An underwater scooter's battery plugs in from below, and this part is the fixed half of that joint: it must keep water out and hold two live contact pins at 27 A. Heights count from the upper face of the bay's ceiling, which is 3 mm thick and has an oval window of 34 × 21 mm.

The battery's oval boss, 28 × 15 mm, comes up through the window to +5.7, or +6.4 with play. It carries 2 mm O-rings at -0.6 and +3, in grooves 1.4 mm deep. The 4 mm pins stand 13 mm apart, with 5.04 mm knurled seats. Their 3.6 mm leads go off forward at +17.4, and their terminals must be sealed in resin. Four 2.9 mm screws come from below at x ±22, y ±13. A controller sits at +25. Outside pressure reaches 0.3 MPa, and pushing the battery in should stay a hand's job. Volume: 10,000 a year.

Sealing and insulation sit in one moulding of flame-retardant polycarbonate. An oval collar goes down through the window, with a bore of 28.3 × 15.3 mm at its mouth, tapering by 0.5°. The O-rings are squeezed by about 24%, and a 0.8 mm chamfer leads them in.

The bore runs up to +12, well above the boss. That space is deliberate: the seals push about 2 cm³ of air into 2.4 cm³, which gives some 33 N of push-back. A lower roof would raise it.

The roof is 3 mm thick. At 0.3 MPa over the 15 mm span it sees about 0.5 × 0.3 × (15.2 / 3)² = 4 MPa; even three times that at the pin holes is modest. Above it a well, open at the top and ending at +24.2, takes terminals and resin. The leads fill the two holes in its front wall, so the resin stays in. A 54 × 36 mm flange with four bosses takes the screws.

CAD program (FreeCAD, mm):

```python
"""Bay plate. An oval collar for the pack's boss, with a well on top in which the pins' tails are potted.

The seals sweep 2 cm3 of air into the 2.4 cm3 above the boss, which then pushes back with 33 N.

z counts from the battery's underside, so the upper face of the bay's ceiling lies at z = 83; forward is -y."""

import FreeCAD as App
import Part
from FreeCAD import Vector
from math import radians, tan

WALL = 2.8
DRAFT = 1.0
COLUMN_SEAM_Z = 83
SMALL = dict(pilot=2.3, clear=3.2, boss=6.4, well=6.2)  # 2.9
PIN_DRAFT = 0.6
DECK_Z = 80
PLUG_L, PLUG_W, PLUG_PLAY, CONTACT_PITCH = 28, 15, 0.1, 13
PLATE_SCREWS = [(x, y) for x in (-22, 22) for y in (-13, 13)]
CONTACT_D = 4
CUSHION_Z = 95
ROOF_Z = 98
WELL_Z = 107.2


def slope(degrees):
    return tan(radians(degrees))


def slot_wire(length, width, z):
    r = width / 2
    c = length / 2 - r
    return Part.Wire([
        Part.LineSegment(Vector(-c, -r, z), Vector(c, -r, z)).toShape(),
        Part.Arc(Vector(c, -r, z), Vector(c + r, 0, z), Vector(c, r, z)).toShape(),
        Part.LineSegment(Vector(c, r, z), Vector(-c, r, z)).toShape(),
        Part.Arc(Vector(-c, r, z), Vector(-c - r, 0, z), Vector(-c, -r, z)).toShape(),
    ])


def drafted_slot(length, width, start, end, draft):
    """An oval block along z: length by width at its start, shrinking toward its end."""
    shrink = 2 * abs(end - start) * slope(draft)
    return Part.makeLoft([slot_wire(length, width, start), slot_wire(length - shrink, width - shrink, end)], True, True)


def post(x, y, d, tip, root, draft=PIN_DRAFT):
    """A drafted boss or core pin along z: d at its tip, growing toward its root."""
    length = abs(root - tip)
    base, axis = Vector(x, y, tip), Vector(0, 0, root - tip)
    if draft:
        return Part.makeCone(d / 2, d / 2 + length * slope(draft), length, base, axis)
    return Part.makeCylinder(d / 2, length, base, axis)


SUPPLY_D, SUPPLY_Z = 3.6, ROOF_Z + 2.4


def supply_ways():
    """The two supply leads, where they leave the pins' tails forward; they fill their holes in the well's wall, which so holds the resin."""
    return [Part.makeCylinder(SUPPLY_D / 2, 20, Vector(side * CONTACT_PITCH / 2, 0, SUPPLY_Z), Vector(0, -1, 0)) for side in (1, -1)]


def pin_well(top=WELL_Z):
    return drafted_slot(PLUG_L + 1, PLUG_W + 1, ROOF_Z, top, -DRAFT)


length, width = 2 * PLATE_SCREWS[-1][0] + 10, 2 * PLATE_SCREWS[-1][1] + 10
plate = Part.makeBox(length, width, WALL, Vector(-length / 2, -width / 2, COLUMN_SEAM_Z))
plate = plate.makeFillet(5, [e for e in plate.Edges if abs(e.Length - WALL) < 1e-6])
for reach in (WELL_Z, DECK_Z):
    plate = plate.fuse(drafted_slot(PLUG_L + 5.8, PLUG_W + 5.8, COLUMN_SEAM_Z + 1, reach, PIN_DRAFT)).removeSplitter()
plate = plate.cut(drafted_slot(PLUG_L + 2 * PLUG_PLAY + 0.1, PLUG_W + 2 * PLUG_PLAY + 0.1, DECK_Z, CUSHION_Z, 0.5))
mouth = [e for e in plate.Edges if all(abs(v.Z - DECK_Z) < 1e-3 and abs(v.Y) < PLUG_W / 2 + 1 for v in e.Vertexes)]
plate = plate.makeChamfer(0.8, mouth)
plate = plate.cut(pin_well())
for x in (-CONTACT_PITCH / 2, CONTACT_PITCH / 2):
    plate = plate.cut(post(x, 0, CONTACT_D + 1, CUSHION_Z - 1, ROOF_Z + 1, 0))
for way in supply_ways():
    plate = plate.cut(way)
for x, y in PLATE_SCREWS:
    plate = plate.fuse(post(x, y, SMALL["boss"], COLUMN_SEAM_Z + 9.5, COLUMN_SEAM_Z + 1)).removeSplitter()
    plate = plate.cut(post(x, y, SMALL["pilot"] - 0.05, COLUMN_SEAM_Z + 7.8, COLUMN_SEAM_Z - 1, 0.5))

result = plate.removeSplitter()
Part.show(result)
```
